Background: a three-pole switch has two contact decks, back to back. This part carries one deck's fixed contacts and half of the end stops. Datum: the rim on which the contacts lie, and the deck's centre; mm.

- Six copper contacts, 15 thick with 66 wide necks, at x -120, 0, 120, top and bottom. Each has two M6 threads, 24 either side of its pole at y ±86. Screws M6 x 25 come from behind on washers 20 wide, 3 high in all.
- A carrier 40 high slides from x -171 to 183, with screw heads 27 deep. On this side it bears six upright copper bars, 92 long, which reach 8 deep and sweep from 46 left to 58 right of each pole.
- Six arc chutes, 14.5 x 31.5, 19 deep, at y ±49.75, 16.25 left of each pole. Their gas must leave up and down.
- A lid meets the rim and the other base the back, 36.5 deep; both must line up. Between the two bases lie a sliding shoe 42 x 88 x 10, moving from x -7 to 19, and rubber buffers 20 x 100 x 8 at x -38 and 50, half in each base. Stops take up to 12 J.
- A bar 22 x 12 passes through the shoe, overrunning 6 each way.
- M6 studs: (±175, ±67), (±48, ±84). M6 bolts: (±175, ±88).
- Phase barriers slide into grooves 3.5 wide and 11 deep, at x ±66.5 in the top and bottom edges.

The part insulates live copper next to arcs and has many depths on both faces. Compression moulded BMC gives both in one piece.

The contacts lie on solid bands from y 72.5 to the edge. Pockets from behind leave 10 mm under each screw, so a 25 mm screw on its 3 mm of washers has 12 mm left for the copper. Behind each neck three slots, 6 wide and 24 deep, carry the gas out; they have 3° of draft because the mould's core rises in them.

Spigots 12 mm in diameter and 5 high surround the studs on the rim. They locate the lid and lengthen the creepage path to the steel. Four more on the back line up the second base.

The shoe's race is 5.5 mm deep, half the shoe plus clearance, and leaves the buffers room to bulge. A 62 x 15 slot passes the bar with its stroke and overrun. The corners are cut down to 7 mm lugs for the bolts.

The model, in build123d:

```python
"""Rear base."""

from functools import cache
from math import radians, tan
from build123d import *

WIDTH = 378
HEIGHT = 200
PITCH = 120
POLES = (-PITCH, 0, PITCH)
DECK = 44  # from the joint to the middle of each deck's contacts
DRAFT, SHUT_OFF = 0.5, 3  # on moulded walls, and on the sides of their openings
LEAN = tan(radians(DRAFT))
GAP, PLAY = 0.3, 0.4  # clearance between faces, and in holes and guides
STROKE, OVERRUN = 26, 6  # overrun: the most that a hot buffer gives at the end of a throw
SHIFT = -7  # of the closed contacts from their pole's middle, which leaves room for the overrun
BRIDGE_W = 14
CARRIER_L = 316
CARRIER_H = 40
COUPLING_W = 22
COUPLING_T = 12
SHOE_L, SHOE_W, SHOE_T, BUFFER_L, BUFFER_W, BUFFER_T = 42, 88, 10, 20, 100, 8  # a buffer takes up to 12 J
STROKE_X, RACE_L, RACE_DEEP = SHIFT + STROKE / 2, SHOE_L + STROKE, SHOE_T / 2 + 0.5
BUFFER_XS = [STROKE_X + side * (RACE_L + BUFFER_L) / 2 for side in (-1, 1)]
CONTACT_T = 15
ARC_FINGER = 16
MAIN_FINGER = 13
FINGER_XS = [SHIFT + side * STROKE - BRIDGE_W / 2 for side in (-1, 1)]
BEVEL_XS = (FINGER_XS[0] + ARC_FINGER, FINGER_XS[1] + MAIN_FINGER)
CONTACT_SCREWS = (-24, 24)
CONTACT_SCREW_Z = 86
CHUTE_Z = 65.5
CHUTE_L = 31.5
CHUTE_W = 53
CHUTE_X = (0.5, 15)
WALL, CORNER = 4.5, 1.5
NOTCH_X, NOTCH_Z, NOTCH_R, LUG_T = 162.5, 77, 8, 7
STUD_X = 175
STUD_Z = 67
CORNER_BOLT_Z = 88
TIE_X, TIE_Z, TIE_BLOCK = 48, 84, (39, 62)  # four more studs clamp the partitions and hold the mechanism
GROOVE_X, GROOVE_W, GROOVE_DEEP = 66.5, 3.5, 11  # takes a phase barrier
PARTITIONS, PARTITION_T, TONGUE_T, TONGUE_H, TONGUE_Z = (-55, 65), 8, 3, 4, (24, 76)
SPIGOT_D, SPIGOT_H, STUD_BORE, SEAT_Z, SEAT_T, SEAT_POCKET = 12, 5, 7.8, NOTCH_Z - WALL, 10, 21.2
RAIL_TOP, LEDGE, HEADROOM, GROOVE_H = 19, 31.5, 36, 28  # the first three from the contacts' mid-plane
VENT_XS, VENT_W, VENT_DEEP = (-8.5, 0, 8.5), 6, 24
BASE_DEPTH = DECK - CONTACT_T / 2
GUIDE_X = (SHIFT - CARRIER_L / 2 - OVERRUN - 1.5, WIDTH / 2 - WALL)
CUT = Mode.SUBTRACT


def corners(x, y):
    return [(i * x, j * y) for i in (-1, 1) for j in (-1, 1)]


def at_poles(xs, y):
    return [(pole + x, side * y) for pole in POLES for side in (1, -1) for x in xs]


def drafted(outline, z0, z1, draft=DRAFT):
    """The outline at z0, drawn to z1 and narrowing by the draft."""
    with BuildPart() as solid:
        extrude(outline, abs(z1 - z0), taper=draft)
        if z1 < z0:
            mirror(about=Plane.XY, mode=Mode.REPLACE)
    return solid.part.moved(Pos(0, 0, z0))


def prism(w, h, z0, z1, r=CORNER, draft=DRAFT):
    with BuildSketch() as outline:
        RectangleRounded(w, h, r)
    return drafted(outline.sketch, z0, z1, draft)


def peg(d, z0, z1, draft=DRAFT):
    with BuildSketch() as outline:
        Circle(d / 2)
    return drafted(outline.sketch, z0, z1, draft)


STUDS, CORNER_BOLTS, TIES = corners(STUD_X, STUD_Z), corners(STUD_X, CORNER_BOLT_Z), corners(TIE_X, TIE_Z)


def deck_half(depth, mid, band):
    """A tub with three pole chambers, the carrier's guide and the seats of the arc chutes."""
    floor, seat = depth - WALL, mid + CHUTE_W / 2 + GAP
    guide_w, rails_w, chute_t = GUIDE_X[1] - GUIDE_X[0], WIDTH / 2 - 0.6 - GUIDE_X[0] + WALL, CHUTE_X[1] - CHUTE_X[0]
    deep, groove = floor > mid + HEADROOM, max(floor, mid + HEADROOM)
    with BuildPart() as half:
        add(prism(WIDTH, HEIGHT, 0, depth, 2))
        with BuildSketch(mode=Mode.PRIVATE) as chambers:
            Rectangle(WIDTH - 2 * WALL, 2 * band)
            with Locations(*[(x, 0) for x in PARTITIONS]):
                Rectangle(PARTITION_T, HEIGHT, mode=CUT)
            with Locations(*corners(WIDTH / 2, HEIGHT / 2)):
                Rectangle(WIDTH - 2 * (STUD_X - 9), HEIGHT - 2 * (STUD_Z - 9.5), mode=CUT)
                Rectangle(WIDTH - 2 * (NOTCH_X - WALL), HEIGHT - 2 * SEAT_Z, mode=CUT)
            with Locations(*corners(sum(TIE_BLOCK) / 2, HEIGHT / 2)):
                Rectangle(TIE_BLOCK[1] - TIE_BLOCK[0], HEIGHT - 2 * SEAT_Z, mode=CUT)
            with Locations(*corners(GROOVE_X, HEIGHT / 2)):
                Rectangle(GROOVE_W + 2 * WALL, 2 * (GROOVE_DEEP + WALL), mode=CUT)
            fillet(chambers.vertices(), 1)
        for chamber in chambers.faces():
            add(drafted(chamber, 0, floor), mode=CUT)
        with Locations(*corners(GROOVE_X, HEIGHT / 2)):
            add(prism(GROOVE_W + 2 * LEAN * depth, 2 * GROOVE_DEEP, depth, 0, 1), mode=CUT)
        with Locations((GUIDE_X[0] - WALL + rails_w / 2, 0)):  # rails, or in a shallow tub a tunnel on the back
            add(prism(rails_w, CARRIER_H + 2 * WALL + 1, *((floor + 1, mid + RAIL_TOP) if deep else (depth, groove + WALL))))
        with Locations((sum(GUIDE_X) / 2, 0)):
            add(prism(guide_w, CARRIER_H + 2 * PLAY + 2 * LEAN * (mid + LEDGE), 0, mid + LEDGE, 0.5), mode=CUT)
            add(prism(guide_w - 2 * WALL, GROOVE_H, mid + LEDGE, groove), mode=CUT)
        with Locations(*[(x, 0) for x in PARTITIONS]):  # dams between the poles, which only the strip's screw heads pass
            add(prism(PARTITION_T, GROOVE_H + 2, groove + 1, mid + LEDGE + 1, 0.5))
            add(prism(2 * PARTITION_T, 10, mid + LEDGE, mid + HEADROOM - 0.5), mode=CUT)
        with Locations(*at_poles([BEVEL_XS[0] + sum(CHUTE_X) / 2], CHUTE_Z - CHUTE_L / 2)):
            add(prism(chute_t + 10, CHUTE_L + 10, *((floor + 1, seat - 8) if deep else (depth, seat + WALL))))
            add(prism(chute_t + 2 * GAP, CHUTE_L + 2 * GAP, seat, seat - 5, 0.5, -DRAFT), mode=CUT)  # it shuts the plates in their grooves
            add(prism(chute_t + 2 * PLAY, CHUTE_L + 2 * PLAY, seat - 5, seat - 10, 0.5, -15), mode=CUT)  # a funnel finds the chute
            if deep:
                add(prism(chute_t - 4, CHUTE_L - 4, seat, floor), mode=CUT)
    return half.part


def tongues(z1, play=0):
    """They seal the partitions between base and lid."""
    with BuildPart() as part:
        with Locations(*[(x, side * sum(TONGUE_Z) / 2) for x in PARTITIONS for side in (-1, 1)]):
            add(prism(TONGUE_T + play, TONGUE_Z[1] - TONGUE_Z[0] + play, 0, z1, 1))
    return part.part


def notches(z0, z1, draft=DRAFT, extra=0):
    with BuildPart() as cutter:
        with Locations(*corners(WIDTH / 2, HEIGHT / 2)):
            add(prism(WIDTH - 2 * NOTCH_X + extra, HEIGHT - 2 * NOTCH_Z + extra, z0, z1, NOTCH_R, draft))
    return cutter.part


def vents():
    """Behind each chute the arc's gas passes under the contact's neck, and leaves below the foot of its own terminal."""
    with BuildPart() as cutter:
        with Locations(*at_poles(VENT_XS, (SEAT_Z + HEIGHT / 2) / 2)):
            add(prism(VENT_W, HEIGHT / 2 - SEAT_Z + 2 * WALL, 0, VENT_DEEP, draft=SHUT_OFF))
    return cutter.part


def coupling_slot(z0, z1):
    return prism(COUPLING_W + STROKE + 2 * OVERRUN + 2, COUPLING_T + 3, z0, z1).moved(Pos(STROKE_X, 0))


@cache
def base():
    with BuildPart() as part:
        add(deck_half(BASE_DEPTH, -CONTACT_T / 2, SEAT_Z))
        add(vents(), mode=CUT)
        add(tongues(-TONGUE_H))
        with Locations(*STUDS, *TIES):
            add(peg(SPIGOT_D, 0, -SPIGOT_H))  # locates the lid and lengthens the creepage path to the stud
            add(peg(STUD_BORE, -SPIGOT_H, BASE_DEPTH), mode=CUT)
        with Locations(*CORNER_BOLTS):
            add(peg(7.4, BASE_DEPTH, 0), mode=CUT)
        with Locations(*at_poles(CONTACT_SCREWS, CONTACT_SCREW_Z)):  # pockets behind the contact seats
            add(prism(SEAT_POCKET, SEAT_POCKET, BASE_DEPTH, SEAT_T), mode=CUT)
            add(peg(6.6, SEAT_T, 0), mode=CUT)
        with Locations(*corners(70, 80.5)):
            add(prism(24, 10, BASE_DEPTH, SEAT_T), mode=CUT)
        with Locations((STROKE_X, 0)):  # the shoe's race and the buffers' bays, half in each base
            add(prism(RACE_L + 2 * (BUFFER_L + WALL + 1), BUFFER_W + 2 * WALL, BASE_DEPTH - 1, HEADROOM - CONTACT_T / 2))
            add(prism(RACE_L + 2 * BUFFER_L + PLAY, SHOE_W + 2 * PLAY, BASE_DEPTH, BASE_DEPTH - RACE_DEEP), mode=CUT)  # deep enough for a buffer to bulge
        with Locations(*[(x, 0) for x in BUFFER_XS]):
            add(prism(BUFFER_L + PLAY, BUFFER_W + PLAY, BASE_DEPTH, BASE_DEPTH - (BUFFER_T + PLAY) / 2, 1), mode=CUT)
        add(coupling_slot(HEADROOM - CONTACT_T / 2, BASE_DEPTH - RACE_DEEP), mode=CUT)
    return part.part


def lug_notches():
    return notches(0, BASE_DEPTH - LUG_T, SHUT_OFF, 2)


with BuildPart() as part:
    add(base())
    add(lug_notches(), mode=CUT)
    with Locations(*TIES):  # spigots that set the decks in line
        add(peg(SPIGOT_D, BASE_DEPTH, BASE_DEPTH + SPIGOT_H))
        add(peg(STUD_BORE, -SPIGOT_H, BASE_DEPTH + SPIGOT_H), mode=CUT)

result = part.part
```
